A wheel motor's turning magnet ring needs a part that ties it to the shaft and carries the wheel. Measured outward from the outer bearing's face: the 4.004 mm shaft runs on for 3.8 mm, the stator's coils end at 0.9 mm, and the steel ring, 48 mm outside and 45 mm inside, ends at 2.8 mm. The wheel's plastic shell seats at 3.8 mm. It brings four 3.1 mm pegs on a 39 mm circle and, turned 45 degrees from them, four M2 screws on a 30 mm circle whose tips reach in to 1.5 mm. Only the bearing's inner ring, 5.6 mm across, may be touched. The magnets run 0.3 mm from the stator, and torque peaks at 0.2 N m.

Bore and ring seat must run true to each other to keep a 0.3 mm air gap, so both are turned, from aluminium 6061-T6. The shaft is a press fit of 0.03 mm in the bore. A 44.97 mm spigot centres the magnet ring, which is bonded against a 1 mm rim.

The disc is 2.4 mm thick. Its inner face lies 1.4 mm out from the bearing, which clears the coils by 0.5 mm and gives the M2 screws 2.3 mm of thread without their tips coming through. At the middle a cone runs in to a boss 5.6 mm across, so only the bearing's inner ring is touched. Four 3.2 mm holes take the shell's pegs, which centre the wheel and leave the screws just to clamp. Four 8 mm holes take weight off the turning mass.

The part in CadQuery (millimetres):

```python
"""Rotor bell. Z runs outward along the shaft; the outer bearing's face is z = 16.2."""

import cadquery as cq

M2 = 2.0
MOTOR_D = 48.0
MOTOR_LONG = 20.0
LIGHT_HOLE, LIGHT_CIRCLE = 8.0, 24.4  # lighten the bell
WHEEL_BEARING, WHEEL_RACE = (4.0, 8.0, 3.0), 5.6  # MR84ZZ
OUTER_BEARING = 13.2
ROTOR_BORE = 45.0
BELL_FROM, BELL_RIM = 17.6, 19.0
BELL_PEGS, BELL_PEG_HOLE, BELL_LEAD_IN = 39.0, 3.2, 0.3
BELL_FIT = 0.026
LOBE_TO = 19.1
LOBE_WIDE = 8.2
WHEEL_SCREWS = 2 * LOBE_TO - LOBE_WIDE


def bell_profile():
    """A half section (radius, z) to revolve about Z."""
    r, bore, spigot, hub = MOTOR_D / 2, (WHEEL_BEARING[0] - BELL_FIT) / 2, ROTOR_BORE / 2 - 0.015, OUTER_BEARING + WHEEL_BEARING[2]
    return [(bore, hub + BELL_LEAD_IN), (bore + BELL_LEAD_IN, hub), (WHEEL_RACE / 2, hub), (WHEEL_RACE / 2 + BELL_FROM - hub, BELL_FROM), (spigot - 0.3, BELL_FROM), (spigot, BELL_FROM + 0.3),
            (spigot, BELL_RIM), (r, BELL_RIM), (r, MOTOR_LONG - 0.4), (r - 0.4, MOTOR_LONG), (bore, MOTOR_LONG)]


bell = (
    cq.Workplane("XZ")
    .polyline(bell_profile()).close()
    .revolve(360, (0, 0, 0), (0, 1, 0))
    .faces(">Z").workplane(origin=(0, 0, MOTOR_LONG))
    .polarArray(BELL_PEGS / 2, 45, 360, 4)
    .hole(BELL_PEG_HOLE)
    .faces(">Z").workplane(origin=(0, 0, MOTOR_LONG))
    .polarArray(LIGHT_CIRCLE / 2, 45, 360, 4)
    .hole(LIGHT_HOLE)
    .faces(">Z").workplane(origin=(0, 0, MOTOR_LONG))
    .polarArray(WHEEL_SCREWS / 2, 0, 360, 4)
    .hole(M2)
)

result = bell
```
